The beam of a gantry is a linear module, 82 mm high, that is held from behind. This part holds its right end and joins it to the bracket that rides on the right wall. The distance between the walls differs by up to 2.5 mm either way from machine to machine.

Datum: the bracket's inner corner, where floor plate, upright side plate and the module's back plane meet.

- Module: M6 threads in its back, 86 and 186 mm left of the side plate, at heights of 7 and 75 mm.
- Floor plate below: M5 screws come up 30, 110 and 165 mm from the side plate, 6 mm behind the module.
- Side plate: M5 screws at heights of 25 and 60 mm, also 6 mm behind the module.
- A cable tray lies on top at 82 mm, with M4 screws 20 and 50 mm from the side plate, also 6 mm behind the module. They pass through round 4.5 mm holes. The tray's other end is screwed in the same way to the plate that holds the module's left end.
- Load: 170 N down, 12 N m tipping forward.

60 machines a year, one in each.

The span has to be set on each machine, and this joint is the place for it. The four M6 holes are level slots, 3 mm either way, so the module slides along the plate until the bracket sits without strain, and is then clamped.

The tray has to follow this. Its round holes give the M4 screws 0.25 mm either way at each end, 0.5 mm in all, so with the span 2.5 mm off, its holes miss this plate's threads by 2 mm. The tray's designer is therefore asked to make its two holes at this end slots along the module, 4.5 mm wide and 10.5 mm long, which also give 3 mm either way. This plate's threads stay 20 and 50 mm from the side plate, where the middles of those slots lie at the nominal span.

The plate is 200 mm long, which covers both pairs of threads, and 82 mm high, so the tray lies on its top edge. The other screws all enter its edges, along the middle. At 12 mm thick, an M5 thread keeps 3.5 mm of metal on each side. These threads are 11 mm deep, and the tray's M4 threads 9 mm.

The load is small. Tipping forward about the lower edge, 12 N m over 75 mm pulls the upper two screws with 160 N in all. Friction under four M6 screws holds 170 N many times over.

It is milled from aluminium flat bar in two set-ups, so that its edges are square to the face; the edge holes are drilled in a jig. Then it is anodised.

CAD program (build123d, mm):

```python
"""Right back plate."""

from functools import cache
from build123d import *

UP = (0, 0, 1)
DOWN = (0, 0, -1)
LEFT = (-1, 0, 0)
PITCH = {3: 0.5, 4: 0.7, 5: 0.8, 6: 1, 8: 1.25, 10: 1.5, 12: 1.75, 16: 2}
CORE = {3: 2.5, 4: 3.3, 5: 4.2, 6: 5, 8: 6.8, 10: 8.5, 12: 10.2, 16: 14}
CLEAR = {3: 3.4, 4: 4.5, 5: 5.5, 6: 6.6, 8: 9}
MOD_HALF = 41
MOUNT_ROW, MOUNT_FIRST, MOUNT_PITCH = 34, 22, 100
LENGTH = {"X": 880, "Y": 676, "Z": 385}
PLATE = 12  # the plate's thickness
X_START = -424
CHEEK_X = 484
CHEEK_T = 16
SHOE_L = 200
SHOE_SCREWS, RIGHT_TRAY_SCREWS, SLOT_PLAY = (-165, -110, -30), (-50, -20), 6
CHEEK_SCREWS = [(-45, -CHEEK_T / 2), (-15, -CHEEK_T / 2), (PLATE / 2, 25), (PLATE / 2, 60)]


def both(v):
    return (-v, v)


def grid(xs, ys, zs):
    """Points at every x, y and z; a single number stands for a list of one."""
    xs, ys, zs = (v if isinstance(v, (list, tuple)) else [v] for v in (xs, ys, zs))
    return [(x, y, z) for x in xs for y in ys for z in zs]


def shifted(values, by):
    return [v + by for v in values]


def facing(point, way):
    """A place at the point whose z points the given way."""
    return Plane(point, z_dir=way).location


def block(xs, ys, zs, mode=Mode.ADD):
    with Locations(tuple(sum(v) / 2 for v in (xs, ys, zs))):
        Box(*(abs(v[1] - v[0]) for v in (xs, ys, zs)), mode=mode)


def pegs(points, way, d, length, mode=Mode.ADD):
    with Locations(*[facing(p, way) for p in points]):
        Cylinder(d / 2, length, align=(Align.CENTER, Align.CENTER, Align.MIN), mode=mode)


def holes(points, into, d, depth):
    pegs(points, into, d, depth, Mode.SUBTRACT)


def tapped(points, into, size, depth):
    """Blind threads; the tap drill runs on for three pitches."""
    holes(points, into, size, depth)
    holes(points, into, CORE[size], depth + 3 * PITCH[size])


def mount_rows(axis):
    return list(range(MOUNT_FIRST, LENGTH[axis] - 20, MOUNT_PITCH))


RIGHT_BRIDGE_SCREWS = grid(shifted(mount_rows("X")[-2:], X_START - CHEEK_X), PLATE, shifted(both(MOUNT_ROW), MOD_HALF))


@cache
def make_right_back_plate():
    with BuildPart() as plate:
        block((-SHOE_L, 0), (0, PLATE), (0, 2 * MOD_HALF))
        with BuildSketch(Plane.XZ):  # level slots, by which the span is set without straining the bracket
            with Locations(*[(x, z) for x, _, z in RIGHT_BRIDGE_SCREWS]):
                SlotCenterToCenter(SLOT_PLAY, CLEAR[6])
        extrude(amount=-PLATE, mode=Mode.SUBTRACT)
        tapped(grid(SHOE_SCREWS, PLATE / 2, 0), UP, 5, 11)
        tapped([(0, y, z) for y, z in CHEEK_SCREWS[2:]], LEFT, 5, 11)
        tapped(grid(RIGHT_TRAY_SCREWS, PLATE / 2, 2 * MOD_HALF), DOWN, 4, 9)
    return plate.part


result = make_right_back_plate()
```
